The end of an actuator's electronics housing has a service opening that runs on into the top, and this part closes it. Heights count from the opening's sill, depths from the end wall's outer face. The opening is 24.2 mm wide at the sill, 25.1 at 9 mm, where the housing's two halves meet, and 24.2 again at the top face, 30 mm up; in the top it runs 18.1 mm inward, and an inner wall stands at 19 mm. The end wall and the top are 2.4 mm thick and meet inside in a radius of 1.2 mm. Behind the end wall there is 5 mm of free height below the sill, and 3 mm of free width on the side toward the housing's middle. The part drops in before the upper half goes on and must then be impossible to pull out without opening the housing. It sees splashes and the odd knock from a tool; the space behind it is drained. Plan for 3,000 a year.

Being caught between the halves, the hood needs no screws. I mould it as a cup, open toward the inside, in glass-filled nylon, which stands knocks with walls of 1.6 to 1.8 mm and a 2 mm front.

The cup is 24 mm wide and 32 mm high, so it slides into the opening and stands 2 mm above the top face. It reaches 18 mm inward, 1 mm short of the inner wall, and fills the gap in the top as well. Outward it projects 7 mm.

A rib, 1.9 mm thick, stands 0.7 mm behind the end wall. It sticks out 3 mm below the sill and about 2 mm toward the housing's middle, so a pull on the hood ends against the wall. The rib's upper front edge is chamfered by 1 mm to clear a rounded corner inside the upper half.

The mould parts at the back of the rib, and the sides slope 0.6° away from there in both directions.

CAD program (build123d, mm):

```python
"""Service hood, drawn lying down: x is the height over the sill, z the depth from the end wall's outer face, and -y points to the housing's middle."""

import math
from build123d import *

def tan(degrees):
    return math.tan(math.radians(degrees))


DRAFT = 1.5
SHELL = 2.4
LID_TOP = 73
HOOD_Z, HOOD_IN, HOOD_WALL = 43, 18, 2
CABLE_HOOD, SERVICE_HOOD = (16.5, 25, 9, 81.5), (-15, 24, 7, 75)  # middle, width, standing out, top
GLAND_Z = 65
GLAND_THREAD = 16
GLAND_SEAT = 7


def outline(points):
    """A face through the corners (x, y), or (x, y, radius) where one is rounded."""
    with BuildSketch() as face:
        with BuildLine():
            Polyline([p[:2] for p in points], close=True)
        make_face()
        for x, y, radius in (p for p in points if len(p) == 3):
            fillet(face.vertices().sort_by_distance((x, y, 0))[0], radius)
    return face.sketch


def turned(points):
    """The solid of revolution about z of a profile (radius, z)."""
    with BuildPart() as part:
        with BuildSketch(Plane.XZ):
            add(outline(points))
        revolve(axis=Axis.Z)
    return part.part


def post(d, root, tip, draft=1):
    """A drafted pin about z, d across at its tip."""
    return turned([(0, tip), (d / 2, tip), (d / 2 + abs(tip - root) * tan(draft), root), (0, root)])


def drafted(plan, root, tip, edge=0, draft=DRAFT):
    """A plan drawn from height root to height tip, narrowing, with the far edge rounded."""
    with BuildPart() as part:
        extrude(plan, abs(tip - root), taper=draft)
        if (part.part.center().Z > 0) != (tip > root):
            mirror(about=Plane.XY, mode=Mode.REPLACE)
        if edge:
            fillet(part.edges().group_by(Axis.Z)[-1 if tip > root else 0], edge)
    return part.part.translate((0, 0, root))


def both_sides(half):
    return half + [(x, -y, *rest) for x, y, *rest in reversed(half)]


def slab(x0, x1, y, radius=3):
    return outline(both_sides([(x0, y, radius), (x1, y, radius)]))


def hood_room(hood):
    _, width, out, top = hood
    return drafted(slab(HOOD_WALL - 0.3, top - HOOD_Z - HOOD_WALL + 0.3, width / 2 - HOOD_WALL + 0.3, HOOD_WALL / 2 + 0.3), HOOD_IN, HOOD_WALL - out, HOOD_WALL / 2, draft=0.6)


HOOD_RIB = (SHELL + 0.7, SHELL + 2.6)
hood = SERVICE_HOOD

y, width, out, top = hood
plan, side = slab(0, top - HOOD_Z, width / 2, 1.2), math.copysign(1, y)
(front, back), crest = HOOD_RIB, LID_TOP - SHELL - HOOD_Z - 0.1
with BuildPart() as cup:
    add(drafted(plan, back, -out, edge=0.8, draft=0.6))
    add(drafted(plan, back, HOOD_IN, draft=0.6))
    with BuildSketch(Plane.XZ.offset(-side * 2.2)):  # the rib's chamfer clears the lid's rounded corner
        add(outline([(-3, front), (crest - 1, front), (crest, front + 1), (crest, back), (-3, back)]))
    extrude(amount=(width - 0.5) / 2, both=True)
    add(hood_room(hood), mode=Mode.SUBTRACT)
    if hood is CABLE_HOOD:
        with Locations((GLAND_Z - HOOD_Z, 0)):
            add(post(GLAND_THREAD + 7, 1 - out, GLAND_SEAT - out))
            Hole(GLAND_THREAD / 2)  # M16x1.5

result = cup.part
```
